- Insulating body of a four-pole plug that is swung on to live busbars, 400 V, 25 A.
- Datum: the cover's rear face (depth), the middle fork height, and the centreline.
- Forks, 1.5 thick: at −11.75, −2.75, 6.25, 15.25 sideways and 18, 6, −6, −18 up. Bases 9 high, from 0.2 to 8.2 deep; legs 6.8 high, to 23.4 deep.
- Bars: level, 2 thick, 12 pitch, edges 18.4 deep when home; they may arrive 3 mm off centre.
- Leads, 4.2 thick, leave upward at ±4.5 and ±13.5, 2.9 deep, and must be gripped.
- The cover's walls enter each pole's room 7.8 deep, 0.9 thick. Its 2.9 mm screws, at (±21.5, 19) and (21.5, −18), reach 7.1 deep.
- Unplugging: 80 N on all forks, 140 N at worst. Creepage 10 mm.
- 20,000 a year.

Each pole gets its own cell, 7.7 mm wide with a 1.3 mm partition, moulded in PA6-GF30 V0. The cells end in steps, each just under its fork. Fork shoulders bear on a floor 8.4 mm deep, which takes the unplugging pull and passes it to three screw bosses, 6.2 mm across.

Beyond the floor a shroud, 4.6 × 10.4 mm, surrounds each pair of legs and ends 3 mm past their tips. Its bore is 7.4 mm high, so the legs can spread by 0.25 mm each. A funnel opens to 8.2 mm at the mouth: a 2 mm bar can be 3.1 mm off centre and still enter. At the root it narrows to 2.2 mm and guides the bar.

The leads leave through U-slots 3.7 mm wide in the top wall, which squeeze them by 0.5 mm. The slots widen toward the rim, so the mould opens straight, without slides.

The part in FreeCAD (millimetres):

```python
"""Plug body. Depth runs along +y; the cover's rear face, the brief's datum, lies at y = 6.6 (RIM_Y)."""

import math

import FreeCAD as App
import Part
from FreeCAD import Vector

DRAFT = 0.6
PLAY = 0.2
ROOT_R = 0.4
EDGE_R = 0.6
LEAD_PITCH = 9
LEAD_Y = 9.5
GRIP_D = 3.7
BAR_PITCH = 12
BAR_EDGE_Y = 25
POLES = [((i - 1.5) * LEAD_PITCH, (1.5 - i) * BAR_PITCH) for i in range(4)]  # lead x and bar z of N, L1, L2, L3
PLUG_W, PLUG_TOP, CELL_FOOT, WALL, PARTITION, CORNER_R = 38, 29, 6, 1.6, 1.3, 0.8
PLATE_Y = 5
FLOOR_Y = 15
SLOT_Y = BAR_EDGE_Y - 1
SHROUD_Y = 33
SHROUD_W, SHROUD_H, BORE_W, BORE_H = 4.6, 10.4, 2.2, 7.4
FUNNEL = [(SLOT_Y, 1.1), (SHROUD_Y - 3, 2.1), (SHROUD_Y, 4.1)]  # (y, half width): it finds its bar 3 off centre, and fits it at the root
PLUG_SCREWS = [(-21.5, 19), (21.5, 19), (21.5, -18)]
BOSS_D = 6.2
PILOT_D = 2.5
PILOT_Y = 15.5
RIM_Y = PLATE_Y + WALL
FORK_OFFSET = 1.75


def rounded(points, y, inset=0):
    """A wire at depth y from right-angled corners (x, z, corner radius), counterclockwise in x and z, less an inset all round."""
    corners = []
    for (x0, z0, _), (x, z, r), (x1, z1, _) in zip(points[-1:] + points[:-1], points, points[1:] + points[:1]):
        back = Vector(x0 - x, 0, z0 - z).normalize()
        ahead = Vector(x1 - x, 0, z1 - z).normalize()
        turn = back.z * ahead.x - back.x * ahead.z  # 1 at an outer corner, -1 at an inner one
        corner = Vector(x, y, z) + (back + ahead) * (turn * inset)
        radius = r - turn * inset if r else 0
        middle = corner + (back + ahead) * (radius * (1 - math.sqrt(0.5)))
        corners.append((corner + back * radius, middle, corner + ahead * radius, radius))
    edges = []
    for (start, middle, end, radius), following in zip(corners, corners[1:] + corners[:1]):
        if radius:
            edges.append(Part.Arc(start, middle, end).toShape())
        edges.append(Part.LineSegment(end, following[0]).toShape())
    return Part.Wire(edges)


def drafted(points, y_from, y_to):
    """A drafted solid on an outline that narrows from y_from to y_to."""
    inset = abs(y_to - y_from) * math.tan(math.radians(DRAFT))
    return Part.makeLoft([rounded(points, y_from), rounded(points, y_to, inset)], True, True)


def block(x, z, wide, high, y_from, y_to, r=0):
    """A drafted block about (x, z) that narrows from y_from to y_to."""
    left, right, low, high = x - wide / 2, x + wide / 2, z - high / 2, z + high / 2
    return drafted([(left, high, r), (left, low, r), (right, low, r), (right, high, r)], y_from, y_to)


def pin(x, z, d, y_from, y_to):
    """A drafted round about (x, z) that narrows from y_from to y_to."""
    length = y_to - y_from
    end_r = d / 2 - length * math.tan(math.radians(DRAFT))
    return Part.makeCone(d / 2, end_r, length, Vector(x, y_from, z), Vector(0, 1, 0))


def cell(x, z, y_from, y_to):
    """One pole's cell, from under its fork to the top wall."""
    low, high = z - CELL_FOOT, PLUG_TOP - WALL
    return block(x, (low + high) / 2, LEAD_PITCH - PARTITION, high - low, y_from, y_to, r=CORNER_R)


def plug_room():
    """The plug body's four cells, with the forks' bores and the screws' pilot holes."""
    room = []
    for x, z in POLES:
        box = cell(x, z, RIM_Y, FLOOR_Y)
        room.append(box.makeFillet(ROOT_R, [e for e in box.Edges if abs(e.CenterOfMass.y - FLOOR_Y) < 0.01]))
        room.append(block(x + FORK_OFFSET, z, BORE_W, BORE_H, FLOOR_Y, SLOT_Y))
    for x, z in PLUG_SCREWS:
        room.append(pin(x, z, PILOT_D, RIM_Y, PILOT_Y))
    return room[0].multiFuse(room[1:]).removeSplitter()


def lead_slots(low, high, mouth_y):
    """Four U-slots that squeeze the leads; they widen toward their mouths, and so leave no undercut."""
    r = GRIP_D / 2
    slots = []
    for x, _ in POLES:
        left, right = Vector(x - r, LEAD_Y, low), Vector(x + r, LEAD_Y, low)
        mouth = [Vector(x - r - PLAY, mouth_y, low), Vector(x + r + PLAY, mouth_y, low)]
        grip = Part.Arc(right, Vector(x, LEAD_Y + r, low), left).toShape()
        sides = Part.makePolygon([left, *mouth, right])
        slots.append(Part.Face(Part.Wire([grip, *sides.Edges])).extrude(Vector(0, 0, high - low)))
    return slots


side, wide = PLUG_W / 2, PLUG_W / 2 + POLES[0][0]
stairs = [(-side, PLUG_TOP, WALL)]
for (x, z), end in zip(POLES, [x - wide for x, _ in POLES[1:]] + [side]):
    stairs += [(x - wide, z - CELL_FOOT - WALL, WALL), (end, z - CELL_FOOT - WALL, WALL)]

# The cells end in steps, each under its fork
body = drafted([*stairs, (side, PLUG_TOP, WALL)], RIM_Y, FLOOR_Y + WALL)

# A shroud round each fork, open to the rear, with a funnel for its bar
shrouds = [block(x + FORK_OFFSET, z, SHROUD_W, SHROUD_H, FLOOR_Y + WALL, SHROUD_Y, r=CORNER_R) for x, z in POLES]
body = body.multiFuse(shrouds).removeSplitter()
body = body.makeFillet(EDGE_R, [e for e in body.Edges if abs(e.CenterOfMass.y - FLOOR_Y - WALL) < 0.01])
for x, z in POLES:
    points = [Vector(-side, y, z - half) for y, half in FUNNEL]
    points += [Vector(-side, y, z + half) for y, half in FUNNEL[::-1]]
    funnel = Part.Face(Part.makePolygon(points + points[:1])).extrude(Vector(2 * side, 0, 0))
    body = body.cut(funnel)
for x, z in POLES:
    body = body.cut(block(x + FORK_OFFSET, z, BORE_W + PLAY, BORE_H + PLAY, SHROUD_Y, SLOT_Y))
body = body.multiFuse([pin(x, z, BOSS_D, RIM_Y, PILOT_Y) for x, z in PLUG_SCREWS]).removeSplitter()
body = body.cut(plug_room())
for slot in lead_slots(PLUG_TOP - 2 * WALL, PLUG_TOP, RIM_Y):
    body = body.cut(slot)

result = body.removeSplitter()
Part.show(result)
```
